One pin design is to serve both ends of a push rod, so we need 800 a year for 400 drives. Datum is the face that the pin is pressed into.
- Seats: a 10 mm reamed hole, in one place through an 18 mm steel arm, in the other through a 13 mm aluminium bar. Nothing may stand out behind the bar.
- Push rod: 12 mm thick, to be kept 1 mm off the face, with 0.5 mm of float. It has a bore of 10, with bare needles at one end and a PTFE-lined bush at the other.
- The next part lies 14 mm from the face.

The rod's load is 1,200 N, acting up to 7.5 mm from the face and reversing seven times a second. The needles run directly on the pin.

Needles running on the pin need a hard, ground track, while the core should stay tough under reversing load. That leads to 16MnCr5, turned, case-hardened and ground.

The track is 9.99 mm across, which suits needles and lined bush alike. It is 12.5 long, the rod's thickness plus its float, and ends 0.5 mm short of the next part. A flange 16 across and 1 thick spaces the rod off the face and stops the pin when it is pressed in.

The seat is 10.04, a press of 0.04 mm, and 13 long, so it ends flush in the aluminium bar. Grinding run-outs on both sides of the flange reduce the pin to 9.6 mm. The seat grips the pin only from 1 mm below the face, so bending there reaches 1,200 x 8.5 / 87 mm³ = 117 MPa. Both tips are chamfered to enter their bores.

CAD program (CadQuery, mm):

```python
"""Link pin."""

import cadquery as cq

LEAD_IN = 0.5
PIN_FIT = 0.04
RELIEF_W, RELIEF_DEPTH = 1, 0.2  # at ground shoulders
PIN_D, PIN_FLANGE_D, PIN_FLANGE_T = 10, 16, 1
LINK_PIN = (13, 12.5)
LINK_TRACK_D = PIN_D - 0.01  # g5, which runs in the needle cup and in the wrapped bush alike


def flanged_pin(seat_l, track_l, track_d):
    """A press seat, a flange and a ground track."""
    tip = PIN_FLANGE_T + track_l
    seat_r = (PIN_D + PIN_FIT) / 2
    track_r = track_d / 2
    flange_r = PIN_FLANGE_D / 2
    relief_r = PIN_D / 2 - RELIEF_DEPTH
    return (
        cq.Workplane("XZ")
        .polyline(
            [
                (0, -seat_l),
                (seat_r - LEAD_IN, -seat_l),
                (seat_r, -seat_l + LEAD_IN),
                (seat_r, -RELIEF_W),
                (relief_r, -RELIEF_W),
                (relief_r, 0),
                (flange_r, 0),
                (flange_r, PIN_FLANGE_T),
                (relief_r, PIN_FLANGE_T),
                (relief_r, PIN_FLANGE_T + RELIEF_W),
                (track_r, PIN_FLANGE_T + RELIEF_W),
                (track_r, tip - LEAD_IN),
                (track_r - LEAD_IN, tip),
                (0, tip),
            ]
        )
        .close()
        .revolve(360, (0, 0), (0, 1))
    )


result = flanged_pin(*LINK_PIN, LINK_TRACK_D)
```
